Please design the pin for the top and bottom hinges of a cabinet door. A fitter must be able to take the door off by drawing the pins, and they must not drop out by themselves: the top one is put in from below.

Measured from where the pin enters, it passes a fixed leaf 30 mm long with a 5.03 mm bore, then the door's knuckle, also 30 mm long, with a 5.3 mm bore. At the bottom hinge there is a gap of 0.5 mm between them. The knuckle turns through 110°.

Outside the leaf, the shut door leaves 4.5 mm in front of the axis, and its gasket begins 7.75 mm inboard.

The door weighs about 11 kg, with its centre 290 mm out and the hinges 800 mm apart: 108 N x 290 / 800 = 39 N sideways. If someone forces the door past its stop, the pin may bend. Indoor plant room; 2,000 a year.

A pin that is held by friction and drawn by hand needs a grip at one end and something to pull. Both can be made on a piece of 5 mm round bar: it is cut, bent and knurled. The material is C45, zinc-plated.

The shank is 64 mm long, so it passes leaf and knuckle and stands out by about 4 mm. It runs free in the knuckle's 5.3 mm bore. A knurl of 5.08 mm, from 1 to 7 mm inside the leaf, is 0.05 mm larger than the leaf's bore and holds the pin there. Up to that point it slides in by hand, so only the last 7 mm need force.

The tail leans 20° to the shank and gives pliers a hold. Turned inboard, its end stays about 0.8 mm clear of the gasket.

The door's 39 N is only 2 MPa of shear on 19.6 mm². Both ends have 0.5 mm chamfers.

CAD program (build123d, mm):

```python
"""Hinge pin. Its tail is bent, to draw it by. leaf: how far down the pin its leaf begins, where the knurl grips."""

import math
from build123d import *

KNUCKLE_L = 30
HINGE_PIN_D = 5
PIN_CHAMFER = 0.5
PIN_BEND_R = 10
PIN_SHANK, PIN_KNEE, PIN_TAIL = 2 * KNUCKLE_L + 4, 5, (14, 110)  # from where the pin enters; the tail's length and angle
PIN_KNURL, KNURL_D = (1, 7), HINGE_PIN_D + 0.08  # from where the pin enters the leaf: it slides in by hand up to there


def level(z):
    return Plane.XY.offset(z)


def dots(places, d):
    with BuildSketch() as s:
        with Locations(*places):
            Circle(d / 2)
    return s.sketch


def polar(r, degrees):
    return (r * math.cos(math.radians(degrees)), r * math.sin(math.radians(degrees)))


HINGE_PIN_LINE = [(0, -PIN_SHANK), (0, PIN_KNEE), (polar(*PIN_TAIL)[0], PIN_KNEE + polar(*PIN_TAIL)[1])]
leaf = 0

with BuildPart() as p:
    with BuildLine(Plane.XZ):
        FilletPolyline(*HINGE_PIN_LINE, radius=PIN_BEND_R)
    with BuildSketch(level(HINGE_PIN_LINE[0][1])):
        Circle(HINGE_PIN_D / 2)
    sweep()
    chamfer(p.faces().filter_by(GeomType.PLANE).edges(), PIN_CHAMFER)
    extrude(level(-leaf - PIN_KNURL[1]) * dots([(0, 0)], KNURL_D), PIN_KNURL[1] - PIN_KNURL[0])

result = p.part
```
